A robot's camera head turns on a servo in its torso, and this part raises the head 84 mm above the servo's output. That output is a disc of 70 mm with a 22 mm bore and four M5 threads on a 50 mm circle; its face is the datum. On top, the head's floor is held by four M4 screws from above on a 112 mm circle, turned 45° to the lower ones. From 68 mm up, the head's skirt surrounds the part with a 144 mm opening. A 4 mm camera lead comes up through the servo. The servo's peak torque is 12 N m. The part is in full view, outdoors, and three are made a year.

Both screw circles are round and the part shows, so it is a turned cup of 6061, painted white. The outside is 124 mm, which leaves 10 mm to the head's skirt.

The bore is 100 mm. That makes a 12 mm wall with the 112 mm circle exactly in its middle, and the M4 threads, 10 mm deep, keep 4 mm of metal on both sides. It also leaves plenty of room to reach down to the lower screws.

At the bottom an 8 mm floor takes four 5.5 mm holes for the M5 screws, and a 22 mm hole that continues the servo's bore for the camera lead. Twelve N m on the 50 mm circle is only 120 N a screw, so the floor's thickness is ample. The outer edges are broken by 1 mm. Two blind M4 threads, 6 mm deep, lie in one side, 63 mm up.

CAD program (build123d, mm):

```python
"""Neck. z is counted from the ground: the servo's output face, the datum, lies at z = 1898."""

import math
from build123d import *

class Sizes:
    """Named sizes that belong together."""

    def __init__(self, **sizes):
        vars(self).update(sizes)


PITCH = {3: 0.5, 4: 0.7, 5: 0.8, 6: 1, 6.35: 1.27, 8: 1.25, 10: 1.5, 12: 1.75, 16: 2, 30: 3.5}
CLEAR = {3: 3.4, 4: 4.5, 5: 5.5, 6: 6.6, 8: 9, 10: 11, 12: 13.5, 16: 16.5}
FRAME_Z = (1220, 1830)
NECK_SERVO = Sizes(d=112, h=64, out=4, pcd=96, out_d=70, out_pcd=50, bore=22)
NECK_D, NECK_BORE, NECK_TOP, NECK_PCD, NECK_FLOOR = 124, 100, 1982, 112, 8
NECK_THREADS = Sizes(angles=(173, 187), z=1961, deep=6)  # two blind M4 in its right side
UP = (Align.CENTER, Align.CENTER, Align.MIN)
CUT = Mode.SUBTRACT


def sin(angle):
    return math.sin(math.radians(angle))


def cos(angle):
    return math.cos(math.radians(angle))


def facing(origin, z_dir):
    return Location(Plane(origin, z_dir=z_dir))


def circle_of(pcd, count, z=0, start=0):
    """Places on a bolt circle."""
    return [Pos(pcd / 2 * cos(start + 360 * k / count), pcd / 2 * sin(start + 360 * k / count), z) for k in range(count)]


def boss(d, z0, z1, mode=Mode.ADD):
    with Locations((0, 0, min(z0, z1))):
        Cylinder(d / 2, abs(z1 - z0), align=UP, mode=mode)


def bore(d, z0, z1):
    boss(d, z0, z1, CUT)


def holes(places, d, depth):
    """Holes that go down from each place."""
    with Locations(*places):
        bore(d, 0, -depth)


def tapped(places, d, depth):
    """Blind threads, drilled three pitches deeper."""
    holes(places, d, depth)
    holes(places, d - PITCH[d], depth + 3 * PITCH[d])


def outline(points, plane=Plane.XY):
    """A closed outline through (x, y) or (x, y, corner radius)."""
    turn = sum(a[0] * b[1] - b[0] * a[1] for a, b in zip(points, [*points[1:], points[0]]))
    with BuildSketch() as sketch:
        Polygon(*[p[:2] for p in points[:: 1 if turn > 0 else -1]], align=None)
        for x, y, radius in (p for p in points if len(p) > 2 and p[2]):
            fillet(sketch.vertices().sort_by_distance((x, y, 0))[0], radius)
    return plane * sketch.sketch.face()


def section(*points):
    """Half the section of a round piece, from (diameter, z) or (diameter, z, corner radius)."""
    return outline([(p[0] / 2, *p[1:]) for p in points], Plane.XZ)


NECK_Z = FRAME_Z[1] + NECK_SERVO.h + NECK_SERVO.out


def neck_threads():
    return [facing((NECK_D / 2 * cos(a), NECK_D / 2 * sin(a), NECK_THREADS.z), (cos(a), sin(a), 0)) for a in NECK_THREADS.angles]


with BuildPart() as neck:
    revolve(section((NECK_SERVO.bore, NECK_Z), (NECK_D - 2, NECK_Z), (NECK_D, NECK_Z + 1), (NECK_D, NECK_TOP - 1), (NECK_D - 2, NECK_TOP), (NECK_BORE, NECK_TOP),
                    (NECK_BORE, NECK_Z + NECK_FLOOR), (NECK_SERVO.bore, NECK_Z + NECK_FLOOR)), Axis.Z)
    holes(circle_of(NECK_SERVO.out_pcd, 4, NECK_Z + NECK_FLOOR), CLEAR[5], NECK_FLOOR)
    tapped(circle_of(NECK_PCD, 4, NECK_TOP, 45), 4, 10)
    tapped(neck_threads(), 4, NECK_THREADS.deep)

result = neck.part
```
